A dead rover is towed by its tail. Please design the plate with the towing eye.

Distances run rearward from the hull's end bulkhead. The plate goes under a steel floor, 478 mm wide, which is flat for 103 mm and then slopes up. A weld fillet runs along the corner of floor and bulkhead. Two upright gussets, 45 mm either side of the centre, will support the plate from below out to 197 mm. Handles and sockets above reach 221 mm while the brakes are released for towing, and the rope must pass behind them. Nothing may go beyond 330 mm.

The shackle's pin is 22 mm. Worst case, a loaded rover of 874 kg is dragged with locked wheels at a friction of 0.7, so 6.0 kN, up to 30 degrees up, down or sideways. Mud and rain. 40 a year.

Pulling at an angle matters more than pulling straight. At 30 degrees down, 3.0 kN acts at the eye and bends the plate where the gussets end.

I use 8 mm S355, laser cut and welded to floor and gussets. The eye is 250 mm from the bulkhead, 29 mm behind the handles and only 53 mm past the gussets. There the plate is about 129 mm wide, with a modulus of 129 x 8² / 6 = 1,375 mm³. 3.0 kN x 53 mm gives 116 MPa.

The eye is 26 mm, an easy fit for the 22 mm pin, with 23 mm of metal round it. In a straight pull, 6.0 kN over 2 x 23 x 8 mm² is only 16 MPa.

The plate is 200 mm wide under the floor, for long welds, and tapers by 25 degrees a side to a round end at 286 mm. It starts 8 mm from the bulkhead, clear of the fillet there.

CAD program (build123d, mm):

```python
"""Hitch plate. X runs rearward from the rover's middle: the bulkhead's rear face is at x = 538. The plate's underside is at z = 0."""

import math
from build123d import *

LENGTH = 1574
HEAVY = 8
PLATE = 5
POST_PITCH = 357
BULKHEAD_AT = 1.5 * POST_PITCH
BULKHEAD_OUT = BULKHEAD_AT + PLATE / 2
CARRIER_NOSE = 750
HITCH_END = LENGTH - CARRIER_NOSE
HITCH_EYE = 26
HITCH_R = 36
HITCH_HALF = 100
HITCH_FLANK = 25
SNIPE = 8


def outline(*corners):
    """A closed outline; a corner's third number is its radius."""
    with BuildSketch() as sketch:
        with BuildLine():
            Polyline(*[corner[:2] for corner in corners], close=True)
        make_face()
        for x, y, *radius in corners:
            if radius:
                fillet(sketch.vertices().sort_by_distance((x, y, 0))[0], radius[0])
    return sketch.sketch


def circles(spots, d):
    with BuildSketch() as sketch:
        with Locations(*spots):
            Circle(d / 2)
    return sketch.sketch


eye, flank = HITCH_END - HITCH_R, math.radians(HITCH_FLANK)
back, apex = BULKHEAD_OUT + SNIPE, eye + HITCH_R / math.sin(flank)
shoulder = apex - HITCH_HALF / math.tan(flank)
with BuildPart() as plate:
    with BuildSketch():
        add(outline((back, -HITCH_HALF, 8), (shoulder, -HITCH_HALF, 40), (apex, 0, HITCH_R), (shoulder, HITCH_HALF, 40), (back, HITCH_HALF, 8)))
        add(circles([(eye, 0)], HITCH_EYE), mode=Mode.SUBTRACT)
    extrude(amount=HEAVY)

result = plate.part
```
